When power fails in a robot joint, a spring lifts a hardened steel pin into the path of a six-armed star and stops the motor. Design what guides the pin.

It mounts in an 11 mm hole through a 6 mm aluminium wall. Take the wall's upper face as zero. The motor's winding is close below, so nothing may stand out under the wall. The star is 2 mm thick, and its underside passes at +6.5 mm.

The pin is 7.95 mm across and 10 mm long, hollow from below. Lowered, its top is at +5.5; it rises 3.5 mm. The spring inside it is 4.6 mm across and needs a seat at −5 mm. Air must escape when the pin drops.

The star strikes the pin sideways with about 125 N. The pin must never stick, and no one will oil it. Annual quantity: 24,000.

The sideways blow decides the shape. The star hits at about +7.5 mm, so the guide backs the pin as high as it can: up to +5.5 mm, 1 mm below the star. Raised, the pin still has 6.5 mm in the bore. The upper edge then takes about 125 × 8.5/6.5 = 163 N.

Phosphor bronze runs against hardened steel without regular oil, and stands the blows better than a plastic bush would. The bore is 8 mm, 0.05 mm over the pin. Pressing the guide into the wall closes the lower part of the bore by about 0.025 mm. That leaves half the play there, and the pin still slides freely.

The lower part is 0.04 mm oversize for a press fit in the wall. A 13 mm shoulder stops it on the upper face, with its end flush below. A 1 mm floor seats the spring at −5 mm, and a 2 mm hole in it lets air out.

All features share one axis, so the guide is turned from bar and parted off.

The part in FreeCAD (millimetres):

```python
"""Pin guide."""

import FreeCAD as App
import Part
from FreeCAD import Vector

LEAD_IN = 0.5
DECK_T = 6
PIN_D = 8
GUIDE_D, GUIDE_BODY_D, GUIDE_H, GUIDE_FLOOR, GUIDE_VENT = 11, 13, 5.5, 1, 2  # its guide


def half_section(corners):
    """Half section of a round piece from corners (r, z) or (r, z, chamfer)."""
    points = [Vector(corner[0], 0, corner[1]) for corner in corners]
    outline = []
    for i, (r, z, *edge) in enumerate(corners):
        point = points[i]
        if edge:
            for neighbour in (points[i - 1], points[(i + 1) % len(points)]):
                outline.append(point + (neighbour - point).normalize() * edge[0])
        else:
            outline.append(point)
    return Part.Face(Part.makePolygon(outline + outline[:1]))


def pin_guide_section():
    seat, floor = GUIDE_D / 2 + 0.02, GUIDE_FLOOR - DECK_T  # pressed into the rear wall as far as its shoulder
    return half_section([(GUIDE_VENT / 2, -DECK_T), (seat, -DECK_T, LEAD_IN), (seat, 0), (GUIDE_BODY_D / 2, 0), (GUIDE_BODY_D / 2, GUIDE_H, 0.3),
                         (PIN_D / 2, GUIDE_H, 0.3), (PIN_D / 2, floor), (GUIDE_VENT / 2, floor)])


def make_pin_guide():
    """The pin's only guide. It backs the pin right up to the star, and its vented floor seats the spring."""
    return pin_guide_section().revolve(Vector(0, 0, 0), Vector(0, 0, 1), 360)


result = make_pin_guide()
Part.show(result)
```
